Two arms of a quadcopter lie side by side on its deck, and this plate holds their roots down. A second one, turned half round, does the same at the other end. Datum: machine centre, x toward the plate, in mm.

- Outer M3 screws come from below at (26, ±19.8). They must tighten without a spanner on top.
- Inner M3 screws come from below at (35.7, ±10.2) and run on into 6 mm round posts standing on the plate.
- A circuit board hangs 1.8 mm above the arms. Its edge is at x = 20, with tabs out to x = 26 where y is within ±8.
- The arms leave outward at 60° to x, toward motors at (72, ±86.5).
- Load: knocks of 200 N at a motor, up or down.
- 1,000 a year, for outdoor use.

The knock tries to lever the arm out of its seat, so the plate has to be stiff and strong for its thickness: 2 mm aluminium 7075, routed and anodised.

At 2 mm it stands 0.2 mm higher than the board's underside, so it must clear the board in plan. Its inner edge is at x = 21.2, 1.2 mm from the board, and steps back to x = 27 in the middle, 1 mm from the tabs.

The outer holes are 4.2 mm, for knurled press nuts put in from above. The screws pull the nuts onto the plate, and no spanner is needed. The inner holes are 3.2 mm, with 3.8 mm lead-ins below to guide the screws.

The outer edge runs slantwise across both arms, about 5 mm beyond the screws. The joint's strength under the knock is to be proved by test.

The model, in CadQuery:

```python
"""Clamp plate. Lies underside up: z = 0 is its top face in the machine."""

import math
import cadquery as cq

PLATE_T = 2
M3_CLEAR = 3.2
LEAD_IN_D = 3.8  # chamfer where a screw enters a plate
PRESS_NUT_HOLE = 4.2  # for the knurled shank of an M3 press nut
MID_POST = (35.7, 10.2)
ARM_BOLT = (26, 19.8)
CLAMP_HALF = [(27, 9, 3), (21.2, 15, 3), (21.2, 23, 3), (26.5, 26.5, 4), (41, 13, 4), (41, 6, 4), (39, 0, 6)]


def pair(x, y):
    return [(x, y), (x, -y)]


def whole(half):
    """A half outline and its mirror image."""
    return half + [(x, -y, r) for x, y, r in reversed(half) if y]


def outline(corners):
    """A closed wire through (x, y, radius) corners, each rounded to its own radius."""
    points, ends = [cq.Vector(x, y) for x, y, _ in corners], []
    for k, (p, (_, _, r)) in enumerate(zip(points, corners)):
        a, b = (points[k - 1] - p).normalized(), (points[(k + 1) % len(points)] - p).normalized()
        half = math.acos(a.dot(b)) / 2
        ends.append((p + a * (r / math.tan(half)), p + (a + b).normalized() * (r / math.sin(half) - r), p + b * (r / math.tan(half))))
    wire = cq.Workplane("XY").moveTo(ends[-1][2].x, ends[-1][2].y)
    for start, middle, end in ends:
        wire = wire.lineTo(start.x, start.y).threePointArc((middle.x, middle.y), (end.x, end.y))
    return wire.close()


plate = (
    outline(whole(CLAMP_HALF))
    .extrude(PLATE_T)
    .faces(">Z")
    .workplane(origin=(0, 0, PLATE_T))
    .pushPoints(pair(*MID_POST))
    .cskHole(M3_CLEAR, LEAD_IN_D, 90)
    .faces(">Z")
    .workplane(origin=(0, 0, PLATE_T))
    .pushPoints(pair(*ARM_BOLT))
    .hole(PRESS_NUT_HOLE)
)

result = plate
```
